The foot of a welding robot contains a cable loop that rolls round inside as the robot turns. This part closes the left side of that space against spatter and forms the outer wall on which the loop rolls.

Heights are from the floor, angles from straight ahead, about the turning axis:
- It stands on ledges of the foot at height 110, against rims of radius 393.
- The foot offers M6 threads at height 122, at 8, 68, 90, 112 and 158°.
- A cable tray lies at 136; above it nothing may stand inside radius 393.
- A platform turns overhead at height 460.
- A matching part closes the right side from 0° on; a connector box covers the rear from 150°.
- It comes off for cable service.

Needed: 1,500 a year.

A part of a cylinder can be made flat and then rolled, so no press tool is needed: 3 mm DC01 sheet, laser-cut with its holes, brushed along its edges, rolled and powder-coated.

The inside radius is 393 mm, to fit the rims. The sheet spans 0.2 to 160°, which leaves a narrow seam at the front and ends behind the connector box. It rises from 110 to 452 mm, 8 mm short of the turning platform.

Five 6.6 mm holes sit in one row at the bottom. That row is below the cable tray, so no screw end or hole meets the moving loop. The loop does slide past the sheet's two upright edges, at the front seam and at 160°, so the brushing must round these to 0.5 mm or more. The upper edge is free and relies on the sheet's curvature for stiffness. Once the connector box is off, five screws release the cover.

The model, in CadQuery:

```python
"""Left drum cover."""

import cadquery as cq

CLEAR = {3: 3.4, 4: 4.5, 5: 5.5, 6: 6.6, 8: 9, 10: 11, 12: 13.5, 16: 17.5, 24: 26}
FOOT_HIGH = 110
DRUM_R = 393
DRUM_TOP = 452
DRUM_SPAN = (0.2, 160)
DRUM_SHEET = 3
DRUM_SCREWS, DRUM_SCREW_Z = (8, 68, 90, 112, 158), 122

cover = (
    cq.Workplane("XZ")
    .moveTo(DRUM_R, FOOT_HIGH)
    .rect(DRUM_SHEET, DRUM_TOP - FOOT_HIGH, centered=False)
    .revolve(DRUM_SPAN[1] - DRUM_SPAN[0], (0, 0, 0), (0, 1, 0))
    .rotate((0, 0, 0), (0, 0, 1), DRUM_SPAN[0])
)

screw_hole = (
    cq.Workplane("YZ", origin=(DRUM_R - DRUM_SHEET, 0, DRUM_SCREW_Z))
    .circle(CLEAR[6] / 2)
    .extrude(3 * DRUM_SHEET)
)
for angle in DRUM_SCREWS:
    cover = cover.cut(screw_hole.rotate((0, 0, 0), (0, 0, 1), angle))

result = cover
```
